Under a mower deck, a pair of lengthwise members must carry the engine's weight to the cross ribs. Measure from the spindle axis, x rearward, and from the deck's flat underside.

Ribs 4 mm thick and 50 mm deep cross at x -178, 110 and 304. Each is slotted from below, 25.5 mm deep and 4.4 mm wide, where your member passes. The front and rear ribs hang from the lift. Your members stand 110 mm either side of the spindle; its housing has a flange of 92 mm radius between them. Allow 550 N on each, at the spindle. Bolt ends on the cutter turn 66 mm below the underside. We build 400 machines a year, so 800 pieces.

To lock with ribs that are slotted from below, this piece is slotted from above: three slots, 4.4 mm wide and 25 mm deep. It is pushed up into the ribs and locates them for welding, without a jig for each crossing.

Laser-cut 4 mm S235 is enough. Between the outer ribs, 482 mm apart, the load makes 62 N m at the spindle, or 37 MPa on the full 50 mm. At the slot by x 110 only the lower 25 mm is left, and 39 N m gives 95 MPa.

At 50 mm deep it ends level with the ribs, 16 mm above the cutter's bolts, and its side stays 16 mm from the housing's flange. It is 506 mm long, 12 mm past the centre of each outer rib, so that the end slots keep a wall. The lower corners are rounded by 8 mm.

The part in CadQuery (millimetres):

```python
"""Deck stringer."""

from math import cos, radians, sin
import cadquery as cq

DECK_T = 4
CRANK_X = -10
RIB_DEEP, RIB_SET = 50, 110  # a grid under the deck, this far from the spindle, frames the engine's posts
PIVOTS = ((-312, 270), (170, 250))
ARM = 132
LIFT_SWING = 20


def polar(r, angle, about=(0, 0)):
    return about[0] + r * cos(radians(angle)), about[1] + r * sin(radians(angle))


ARM_TIPS = [polar(ARM, LIFT_SWING, p) for p in PIVOTS]
RIB_XS = (ARM_TIPS[0][0] - CRANK_X, RIB_SET, ARM_TIPS[1][0] - CRANK_X)

RIB_SLOT = DECK_T + 0.4  # ribs and stringers are halved into each other


def make_deck_stringer():
    x0, x1 = RIB_XS[0] - 12, RIB_XS[-1] + 12
    stringer = (
        cq.Workplane("XZ")
        .polyline([(x0, 0), (x0, -RIB_DEEP), (x1, -RIB_DEEP), (x1, 0)])
        .close()
        .extrude(DECK_T / 2, both=True)
        .faces("<Z")
        .edges("|Y")
        .fillet(8)
    )
    slots = (
        cq.Workplane("XY")
        .pushPoints([(x, 0) for x in RIB_XS])
        .rect(RIB_SLOT, DECK_T)
        .extrude(-RIB_DEEP / 2)
    )
    return stringer.cut(slots)


result = make_deck_stringer()
```
